- Function: carry a ball bearing that presses on the back of a toothed belt in a robot's wrist, and let a fitter set the belt's tension.
- Datum: a flat aluminium face with an M4 thread, square to it.
- Belt: 9 mm wide, from 6 to 15 mm above the face.
- Bearing: 10 mm bore, 26 mm outside, 12 mm wide. Its inner ring is to be clamped, through a washer 12 mm across and 1 mm thick, by the same M4 screw that holds this part.
- Adjustment: the bearing has to move by at least 2.5 mm across the belt, and then stay put.
- Room: a cover 21 mm above the face. The fitter works from that side, with the cover off.
- Load: at most about 175 N of belt pull.
- 800 a year.

One screw has to hold the bearing and lock the setting, so I use an eccentric. The M4 hole lies 1.5 mm off the journal's middle, and half a turn moves the bearing by 3 mm. A slotted bracket would do the same with more pieces and more room.

The foot is 4.5 mm high, which puts the 12 mm bearing from 4.5 to 16.5 mm, over the whole belt. It is 14 mm across, so it touches only the bearing's inner ring. Two flats, 12 mm apart, take a thin spanner while the screw is tightened.

The journal is 0.3 mm shorter than the bearing. The washer therefore presses on the inner ring, and the same force clamps the foot to the face.

Beside the offset hole only 1.2 mm of wall is left, which is why it is C45 and not aluminium. It is turned from bar; flats and hole are milled in one set-up, and the part is blackened.

The part in build123d (millimetres):

```python
"""Idler eccentric."""

import math
from collections import namedtuple
from functools import cache
from build123d import *

X, Y, Z = Vector(1, 0, 0), Vector(0, 1, 0), Vector(0, 0, 1)
PLAY = 0.04  # half of it comes off the journal's diameter
LEAD = 0.5  # lead-in chamfer
PITCH = {3: 0.5, 4: 0.7, 5: 0.8, 6: 1, 8: 1.25, 10: 1.5, 12: 1.75}
TAP_DRILL = {3: 2.5, 4: 3.3, 5: 4.2, 6: 5, 8: 6.8, 10: 8.5, 12: 10.2}
CLEAR = {3: 3.4, 4: 4.5, 5: 5.5, 6: 6.6, 8: 9, 10: 11, 12: 13.5}
POINT, JIG_POINT = 140, 118  # carbide drills; the twist drills of the jigs
Round = namedtuple("Round", "out bore start", defaults=((), 0))  # steps (diameter, up to z), outside and inside
Bore = namedtuple("Bore", "point out d depth lead", defaults=(LEAD,))  # from its mouth; out points away from the metal
Holes = namedtuple("Holes", "points out d depth kind sink", defaults=("drill", None))  # drill, jig (drilled in one), tap, ream, or gauge (reamed to its floor); sink: counterbore (d, depth)


def facing(point, out):
    """A place whose z points along out."""
    return Plane(Vector(point), x_dir=Z if abs(out.X) > 0.9 else X - out * out.X, z_dir=out).location


def outline(points):
    """A face in XY from corners (x, y) or (x, y, radius)."""
    corners, marks = [Vector(*p[:2]) for p in points], []
    for k, p in enumerate(points):
        here = corners[k]
        back, on = (corners[k - 1] - here).normalized(), (corners[(k + 1) % len(points)] - here).normalized()
        if len(p) < 3 or not p[2]:
            marks.append([here])
            continue
        half = math.acos(back.dot(on)) / 2
        reach = p[2] / math.tan(half)
        marks.append([here + back * reach, here + (back + on).normalized() * (p[2] / math.sin(half) - p[2]), here + on * reach])
    edges = []
    for mark, following in zip(marks, marks[1:] + marks[:1]):
        if len(mark) == 3:
            edges.append(Edge.make_three_point_arc(*mark))
        if (following[0] - mark[-1]).length > 1e-6:
            edges.append(Edge.make_line(mark[-1], following[0]))
    return Face(Wire(edges))


def spun(points, at=Location(), mode=Mode.ADD):
    """Revolves a half section of (radius, z[, corner radius]) about the z of a place."""
    return revolve(at * Plane.XZ.location * outline(points), Axis.Z.located(at), mode=mode)


def contour(steps, start, way, lead=LEAD):
    """Corners (radius, z) of a stepped outside (way 1) or bore (way -1), with its standing edges chamfered."""
    points = []
    for k, (d, end) in enumerate(steps):
        begin, r = steps[k - 1][1] if k else start, d / 2
        broken = [d > 0 and (not 0 <= n < len(steps) or way * (d - steps[n][0]) > 2.5 * lead) for n in (k - 1, k + 1)]
        points += [(r - way * lead, begin), (r, begin + lead)] if broken[0] else [(r, begin)]
        points += [(r, end - lead), (r - way * lead, end)] if broken[1] else [(r, end)]
    return points


def turned(shape, at=Location(), lead=LEAD):
    bore = shape.bore or [(0, shape.out[-1][1])]
    spun(contour(shape.out, shape.start, 1, lead) + contour(bore, shape.start, -1, lead)[::-1], at)


def drilled_depth(holes):
    return holes.depth + {"tap": 3 * PITCH.get(holes.d, 0), "ream": 2}.get(holes.kind, 0)


def pilot_drill(holes):
    return TAP_DRILL[holes.d] if holes.kind == "tap" else round(holes.d - 0.2, 1) if holes.kind in ("ream", "gauge") else holes.d


def machine(*features):
    """Cuts bores and holes from the part that is being built."""
    for f in features:
        r = f.d / 2
        if isinstance(f, Bore):
            mouth = [(r + f.lead, 0), (r, -f.lead)] if f.lead else [(r, 0)]
            spun([(0, 0), *mouth, (r, -f.depth), (0, -f.depth)], facing(f.point, f.out), Mode.SUBTRACT)
            continue
        core, deep = pilot_drill(f) / 2, drilled_depth(f)
        top = [(f.sink[0] / 2, 0), (f.sink[0] / 2, -f.sink[1]), (r, -f.sink[1])] if f.sink else [(r, 0)]
        foot = [(core, -z) for z in sorted({f.depth, deep})] if core < r else []
        tip = deep + core / math.tan(math.radians((JIG_POINT if f.kind in ("jig", "gauge") else POINT) / 2))
        drill = Solid.revolve(Plane.XZ * outline([(0, 0), *top, (r, -f.depth), *foot, (0, -tip)]), 360, Axis.Z)
        add([facing(p, f.out) * drill for p in f.points], mode=Mode.SUBTRACT)


def face_off(point, out):
    """Removes all that stands beyond a machined face."""
    split(bisect_by=Plane(Vector(point), z_dir=out), keep=Keep.BOTTOM)


B63000 = (10, 26, 12)
IDLER_THROW = 1.5
IDLER_FOOT = 4.5
IDLER_FLATS = 12
ECCENTRIC = Round([(14, IDLER_FOOT), (B63000[0] - PLAY / 2, IDLER_FOOT + B63000[2] - 0.3)])
ECCENTRIC_HOLE = Holes([-X * IDLER_THROW], -Z, CLEAR[4], 18)


@cache
def make_idler_eccentric():
    with BuildPart() as eccentric:
        turned(ECCENTRIC, lead=0.3)
        for way in (Y, -Y):
            face_off(way * IDLER_FLATS / 2, way)
        machine(ECCENTRIC_HOLE)
    return eccentric.part


result = make_idler_eccentric()
```
